The upper end of a wheel damper needs a firm point on the side of a robot's steel base.

- The base's side wall is mild steel, 3 mm thick. Its outer face is the datum, and it has a 6.6 mm hole on the damper's axis.
- The damper's eye is 12 mm wide. Its middle must stand 24 mm out from the wall.
- The eye turns on a hardened shoulder screw: shoulder 8 mm, thread M6, 11 mm long. The shoulder must seat squarely.
- Worst load: 1.2 kN vertically at the eye's middle, when the damper is locked and nearly the whole robot leans on one wheel.
- Wheel spray and road salt reach it.
- 48 a year, two to a robot.

Half the eye's width is 6 mm, so the gap to fill is 24 - 6 = 18 mm. That is the length. A plain round of mild steel does the job: it welds to the wall, and a lathe makes it in one chucking and a parting cut.

The diameter comes from the weld. The load bends the joint with 1.2 kN × 24 mm = 29 N m. Round a 26 mm boss, a 3 mm throat has a section modulus of about 1,600 mm³, so the weld sees 18 MPa. The weak spot is the wall. At the weld's toe, 17 mm from the axis, the same moment bends the 3 mm sheet with about 3 × 29 N m / (π × 17 mm × (3 mm)²) = 180 MPa. Mild steel yields at 235 MPa, so the wall holds, but only by a factor of 1.3. A weld's toe stands roughly 100,000 such loads: enough for a rare lean on one wheel, but not for a load that came with every bump.

The M6 thread runs right through, so a mandrel through the wall's hole can hold the boss in line while it is welded. The outer edges have 0.5 mm chamfers, but the bore has none. The screw's 8 mm shoulder rests on a ring only 1 mm wide round the thread, and a chamfer there would take half of it.

The part in CadQuery (millimetres):

```python
"""Damper boss. Welded to the side wall. Its bore has no chamfer, as the eye's shoulder screw seats there."""

import cadquery as cq

DAMPER_BOSS = (26, 18)
EDGE = 0.5

boss = (
    cq.Workplane("XY")
    .circle(DAMPER_BOSS[0] / 2)
    .extrude(DAMPER_BOSS[1])
    .edges("%CIRCLE")
    .chamfer(EDGE)
    .faces(">Z")
    .workplane()
    .hole(6)
)

result = boss
```
